In a flywheel toy, this part holds a 3 mm flywheel shaft upright and, 9.25 mm from it along +y, the fixed 1.6 mm pin of a gear. Heights are from the toy's floor. The flywheel's smooth hub ends at 44.9 mm and bears upward when the toy is turned over to run as a car; its discs end at 44.2 mm. The gear, 14.2 mm across, starts at 47.6 mm, with a recess 4.2 mm across and 0.7 mm deep round the pin. The shaft carries a 7 mm clutch, whose lower end, from 47.5 to 49.9 mm, is a 6.3 mm pinion that meshes with the gear. Two 3 mm axles cross at y = ±9.25 mm, height 54.5 mm, in bearings open at the bottom, at x = ±7.6 to ±9 mm; this part must close them against 20 N. The chassis offers four screw seats at x = ±6, y = ±17.3 mm, height 57.4 mm. Two of them lie in sockets 0.8 mm deep that locate this part: a round one of 4.25 mm at x = 6, y = 17.3 mm, and a slot of the same width at x = −6, y = −17.3 mm. Teeth load the pin with up to 21 N. The toy spins, so its gears need balancing. Quantity: 200,000 a year.

The mesh depends on the distance between shaft and pin, so one moulding carries both. Acetal lets the shaft run in a plain 3.15 mm bore, and the hub on a boss that ends at 45.2 mm, 0.3 mm above it.

The floor is 1.5 mm thick and starts at 45.8 mm, clear of the discs. Walls 1.4 mm thick rise on both sides to 52.9 mm, just under the axles. They close the bearings, and turn the flat floor into a stiff tray that takes the 20 N to four posts. The posts end on the chassis seats and are cored for tapping screws.

The pin's seat is blind and 2.45 mm deep, inside a 3.8 mm boss, so the pin stops on a floor and is backed against tilting. Two cross ribs at y = −5.5 and −13 mm weigh against the gears on the other side. Walls and ribs meet the floor in coves of 0.75 mm.

The part in FreeCAD (millimetres):

```python
"""Gear plate. A stiff tray on four screws. It carries both the flywheel's upper bearing and the change gear's pin, and so fixes their distance."""

import FreeCAD as App
import Part
from FreeCAD import Vector
from math import cos, radians, sin, tan

DRAFT = 0.7
WALL = 1.5
RIB = 1.2
COVE = WALL / 2  # radius of inside corners
GATE_ROOM_W, GATE_ROOM = 1.8, 0.6  # width and height of the room for a gate's stub beside a face that runs or seats
PLAY = 0.15
SLIP = 0.1  # a side, where one moulding is laid into another
TIGHT = 0.03  # under a knurl
LEAD = 0.3  # chamfer that leads one piece into another
SIDES = (1, -1)
PILOT_D = 1.65
PLUG_DRAFT = 0.55
DECK_Z = 60.5
FLYWHEEL_TOP = 44.2
STAKE_T = 0.7
END_FLOAT = 0.3
HUB_TOP = FLYWHEEL_TOP + STAKE_T
SHAFT_D = 3
BELLY_MODULE, FLY_TEETH, CHANGE_TEETH = 0.5, 10, 27
AXLE_Y = BELLY_MODULE * (FLY_TEETH + CHANGE_TEETH) / 2
AXLE_Z = 54.5
PLATE_Z, PLATE_T, PLATE_W, PLATE_R = 45.8, 1.5, 18, 20.8
PLATE_TOP, THRUST_Z = PLATE_Z + PLATE_T, HUB_TOP + END_FLOAT
CHANGE_Z = 47.6
CHANGE_RECESS = 0.7
CHANGE_PIN_D = 1.6
CHANGE_BOSS_D = 3.8
CHANGE_GATE_R = 3.2
BEARING_T = 1.4
BEARING_Z = AXLE_Z - (SHAFT_D + PLAY) / 2
BEARING_X = (PLATE_W / 2 - BEARING_T, PLATE_W / 2)
DOG_D = 7
DOG_Z = 47.5
POST_X = 6
POST_Y = 17.3
POST_D = 4.4
POST_TOP = 57.4
PLATE_SCREWS = [(sx * POST_X, sy * POST_Y) for sx in SIDES for sy in SIDES]
TRIM_RIBS = (-5.5, -13)
TRIM_TOP = 52


def pillar(d, root, tip, draft=DRAFT):
    """A round boss or cored hole, d across at its root, that narrows toward its tip."""
    root = Vector(*root)
    way = Vector(*tip) - root
    if not draft:
        return Part.makeCylinder(d / 2, way.Length, root, way)
    return Part.makeCone(d / 2, d / 2 - way.Length * tan(radians(draft)), way.Length, root, way)


def pilot(mouth, floor):
    """A cored hole in which a tapping screw forms its thread."""
    return pillar(PILOT_D, mouth, floor, PLUG_DRAFT)


def lead_in(d, mouth, way, size=LEAD):
    """The chamfer at the mouth of a bore that runs along way."""
    return Part.makeCone(d / 2 + size, d / 2 - size, 2 * size, Vector(*mouth), Vector(*way))


def wedge(x, y, z, draft=DRAFT):
    """A rib between pairs of coordinates, that narrows from the bottom to the top."""
    (x0, x1), (y0, y1), (z0, z1) = sorted(x), sorted(y), sorted(z)
    lean = (z1 - z0) * tan(radians(draft))
    # makeWedge narrows along y, so the rib is made lying down and then stood up
    rib = Part.makeWedge(x0, z0, -y1, -y1 + lean, x0 + lean, x1, z1, -y0, -y0 - lean, x1 - lean)
    rib.rotate(Vector(0, 0, 0), Vector(1, 0, 0), 90)
    return rib


def plate_outline(height):
    """The outline of the plate, drawn up from its underside."""
    length = 2 * POST_Y + POST_D + 1
    box = Part.makeBox(PLATE_W, length, height, Vector(-PLATE_W / 2, -length / 2, PLATE_Z))
    return box.common(Part.makeCylinder(PLATE_R, height, Vector(0, 0, PLATE_Z)))


def plate_post():
    """A post of the gear plate, with a cove at its foot and a lead-in at its top."""
    r, top_r = POST_D / 2, POST_D / 2 - (POST_TOP - PLATE_TOP) * tan(radians(DRAFT))
    up = Vector(-sin(radians(DRAFT)), 0, cos(radians(DRAFT)))  # along the post's flank
    corner, top_corner = Vector(r, 0, PLATE_TOP), Vector(top_r, 0, POST_TOP)
    setback = COVE * tan(radians(45 - DRAFT / 2))
    centre = corner + Vector(setback, 0, COVE)
    cove_start = corner + Vector(setback, 0, 0)
    cove_mid = centre + (corner - centre).normalize() * COVE
    cove_end = corner + up * setback
    foot = Part.makePolygon([
        cove_end,
        top_corner - up * LEAD,
        top_corner - Vector(LEAD, 0, 0),
        Vector(0, 0, POST_TOP),
        Vector(0, 0, PLATE_Z),
        Vector(r + RIB, 0, PLATE_Z),
        Vector(r + RIB, 0, PLATE_TOP),
        cove_start,
    ])
    cove = Part.Arc(cove_start, cove_mid, cove_end).toShape()
    profile = Part.Face(Part.Wire(foot.Edges + [cove]))
    return profile.revolve(Vector(0, 0, 0), Vector(0, 0, 1), 360)


bore, well = SHAFT_D + PLAY, DOG_Z - 0.5
plate = plate_outline(PLATE_T)
outline = plate_outline(DECK_Z - PLATE_Z)

# Side walls shut the axle bearings, and carry the car's load to the posts
walls = [wedge([side * x for x in BEARING_X], (-POST_Y, POST_Y), (PLATE_TOP, BEARING_Z)) for side in SIDES]
mid_wall = sum(BEARING_X) / 2
ribs = [wedge((-mid_wall, mid_wall), (y - RIB / 2, y + RIB / 2), (PLATE_TOP, TRIM_TOP)) for y in TRIM_RIBS]
plate = plate.multiFuse(walls + ribs).removeSplitter()

# Walls and ribs meet each other and the floor in coves
inner = [
    e for e in plate.Edges
    if abs(e.CenterOfMass.x) < mid_wall
    and abs(e.CenterOfMass.y) < POST_Y - RIB
    and PLATE_TOP - SLIP < e.CenterOfMass.z < TRIM_TOP - SLIP
]
plate = plate.makeFillet(COVE, inner)

posts = [plate_post().translated(Vector(x, y, 0)).common(outline) for x, y in PLATE_SCREWS]
plate = plate.multiFuse(posts).removeSplitter()
plate = plate.cut([pilot((x, y, POST_TOP), (x, y, PLATE_TOP + 1.5)) for x, y in PLATE_SCREWS])

# The flywheel's bearing; as a car, the hub's smooth end runs on the boss under it
plate = plate.fuse(pillar(SHAFT_D + 2, (0, 0, THRUST_Z), (0, 0, PLATE_Z), 0)).removeSplitter()
plate = plate.cut(pillar(DOG_D + 0.2, (0, 0, well), (0, 0, PLATE_TOP), 0))
plate = plate.cut([pillar(bore, (0, 0, THRUST_Z), (0, 0, well), 0), lead_in(bore, (0, 0, THRUST_Z), (0, 0, 1))])

# Blind seat of the change gear's pin, in a well that clears the stub of that gear's gate
plate = plate.cut(pillar(2 * CHANGE_GATE_R + GATE_ROOM_W, (0, AXLE_Y, CHANGE_Z - GATE_ROOM), (0, AXLE_Y, PLATE_TOP), 0))
seat, top = CHANGE_PIN_D - TIGHT, CHANGE_Z + CHANGE_RECESS - SLIP / 2
plate = plate.fuse(pillar(CHANGE_BOSS_D, (0, AXLE_Y, THRUST_Z), (0, AXLE_Y, top), 0)).removeSplitter()
plate = plate.cut([pillar(seat, (0, AXLE_Y, PLATE_Z), (0, AXLE_Y, top), 0), lead_in(seat, (0, AXLE_Y, top), (0, 0, -1), 0.15)])

result = plate.removeSplitter()
Part.show(result)
```
